Skin for the short fork that carries a robot's wrist. One shape is wanted in front on the left arm and, after a half turn about the arm, behind on the right. That makes 200 a year.

Seen on the left arm, from the wrist's pitch axis, x outward, y back, z up:
- The metal fork has its outer face at x 31, with M2.5 threads at y -8, z 23 and 36.
- The wrist's barrel, 59 mm in diameter, lies along x from -35.5 to 24.3. The wrist swings 45° each way and must not rub.
- The forearm's skin ends at z 48, about 65 mm wide and 60 mm deep, and this cover twists 90° each way beneath it.
- The other half of the skin joins at y 0.
- People may touch it; it bears no load.

To serve both arms, the outline must be the same depth before and behind the arm's middle. I keep it at ±32 mm, so a half turn puts the cover in the right place on the other side.

It is a 2 mm shell, open at the top, where it stops 0.5 mm short of the forearm. Below, the wrist has to swing out. A round cut of 31.5 mm radius clears the barrel by 2 mm, and everything between the two cheeks is open below z 14. The inner cheek stays at least 0.8 mm off the barrel's end, and the outer one covers the metal fork. Their lower edges are rounded at 27 mm about the pitch axis.

The inner cheek's front edge is cut back. With the corner left whole, the cut that keeps the cheek off the barrel's end would run into the skin's rounding, and from about z -6 to 17 the wall would thin from 2 mm to a sharp edge near y -26.5. Above that, the round cut would still thin the same corner from inside, up to z 20. People may touch it, so the corner is cut away forward of y -24 and inward of x -32, all the way up to z 21. Over 1 mm of wall is left at every edge of that cut. The shell has the same cut behind, for the other half.

Both screws sit on the outer side, in wells that go down to a 1.5 mm floor on the metal fork. The inner cheek hangs free, which a light shell can bear. PA12 from the powder printer is tough at this wall and needs no tool.

The part in FreeCAD (millimetres):

```python
"""Wrist fork cover A. In front on the left arm, and behind on the right."""

import math
import FreeCAD as App
import Part
from FreeCAD import Vector

ARM_WALL = 2
SEAM = 0.5
WRIST_FORK_ROWS = ((-30, -39, 37, -31, 31, 5), (0, -40, 38, -32, 32, 5), (24, -40, 38, -32, 32, 4.6), (47.5, -31, 36, -30, 30, 2.5))
SMALL_END = -35.5
CLEAR = 2.9
SINK = 5
X = Vector(1, 0, 0)
FAR = 400


def oval(z, x0, x1, y0, y1, n):
    """A limb's section at height z. n: 2 an ellipse, 3 full, 6 nearly square."""
    points = []
    for k in range(16):
        angle = math.radians(67.5 + k * 22.5)
        c, s = math.cos(angle), math.sin(angle)
        r = (abs(c) ** n + abs(s) ** n) ** (-1 / n)
        points.append(Vector((x0 + x1 + (x1 - x0) * r * c) / 2, (y0 + y1 + (y1 - y0) * r * s) / 2, z))
    curve = Part.BSplineCurve()
    curve.interpolate(Points=points, PeriodicFlag=True, Parameters=[float(k) for k in range(17)])
    return Part.Wire([curve.toShape()])


def even(rows, count):
    """Rows at even steps, on curves that pass through the given ones and never overshoot them."""
    steps = [math.hypot(b[0] - a[0], max(abs(v - u) for u, v in zip(a[1:5], b[1:5]))) for a, b in zip(rows, rows[1:])]
    rates = [[(v - u) / h for u, v in zip(a, b)] for a, b, h in zip(rows, rows[1:], steps)]
    slopes = [rates[0], *([2 * p * q / (p + q) if p * q > 0 else 0 for p, q in zip(a, b)] for a, b in zip(rates, rates[1:])), rates[-1]]
    out = []
    for i in range(count):
        s, k = i * sum(steps) / (count - 1), 0
        while k < len(steps) - 1 and s > steps[k]:
            s, k = s - steps[k], k + 1
        t, h = s / steps[k], steps[k]
        out.append([(1 + 2 * t) * (1 - t) ** 2 * a + t * (1 - t) ** 2 * h * p + t * t * (3 - 2 * t) * b + t * t * (t - 1) * h * q for a, b, p, q in zip(rows[k], rows[k + 1], slopes[k], slopes[k + 1])])
    return out


def body(rows, wall=0):
    """A smooth solid through rising rows (z, x0, x1, y0, y1, n). With wall: the room inside it, which runs past each end."""
    rows = even(rows, 2 * len(rows) + 2)
    if wall:
        inner = []
        for k, r in enumerate(rows):
            a, b = rows[max(k - 1, 0)], rows[min(k + 1, len(rows) - 1)]
            inset = [wall * min(math.hypot(1, (b[i] - a[i]) / (b[0] - a[0])), 3) * (1 if i % 2 else -1) for i in range(1, 5)]
            inner.append([r[0], *(v + d for v, d in zip(r[1:5], inset)), r[5]])
        low, high = rows[0][0] - 0.3, rows[-1][0] + 0.3
        rows = [[low + (r[0] - rows[0][0]) * (high - low) / (rows[-1][0] - rows[0][0]), *r[1:]] for r in inner]
    return Part.makeLoft([oval(*r) for r in rows], True, False, False, 8)


def belt(r0, r1, distance):
    """What a belt round two wheels on the x axis and above it encloses, up to where it meets the upper wheel."""
    s = (r1 - r0) / distance
    c = math.sqrt(1 - s * s)
    a, b = Vector(-FAR, -r0 * c, -r0 * s), Vector(-FAR, r0 * c, -r0 * s)
    d, e = Vector(-FAR, r1 * c, distance - r1 * s), Vector(-FAR, -r1 * c, distance - r1 * s)
    edges = [
        Part.Arc(a, Vector(-FAR, 0, -r0), b).toShape(),
        Part.LineSegment(b, d).toShape(),
        Part.LineSegment(d, e).toShape(),
        Part.LineSegment(e, a).toShape(),
    ]
    return Part.Face(Part.Wire(edges)).extrude(X * (2 * FAR))


POSTS = [Vector(31, -8, z) for z in (23, 36)]
floor = 1.5  # under the screws' heads

# A shell with a post and a screw well at each fixing
room = body(WRIST_FORK_ROWS, ARM_WALL)
for post in POSTS:
    room = room.cut(Part.makeCylinder((SINK + 3) / 2, 90, post, X))
part = body(WRIST_FORK_ROWS).cut(room)
for post in POSTS:
    part = part.cut(Part.makeCylinder(CLEAR / 2, floor + 2, post - X, X))
    part = part.cut(Part.makeCylinder((SINK + 0.4) / 2, 95 - floor, post + X * floor, X))

part = part.common(belt(27, 60, 100))
start = SMALL_END - 0.8
part = part.cut(Part.makeCylinder(63 / 2, 25 - start, Vector(start, 0, 0), X))
part = part.cut(Part.makeBox(30 - start, 80, 54, Vector(start, -40, -40)))
# the inner cheek's rounded corner, which the cuts above would thin to a sharp edge
part = part.cut(Part.makeBox(FAR - 32, FAR - 24, FAR + 21, Vector(-FAR, -FAR, -FAR)))

# What lies before the seam
part = part.common(Part.makeBox(2 * FAR, FAR - SEAM / 2, 2 * FAR, Vector(-FAR, -FAR, -FAR)))

result = part.removeSplitter()
Part.show(result)
```
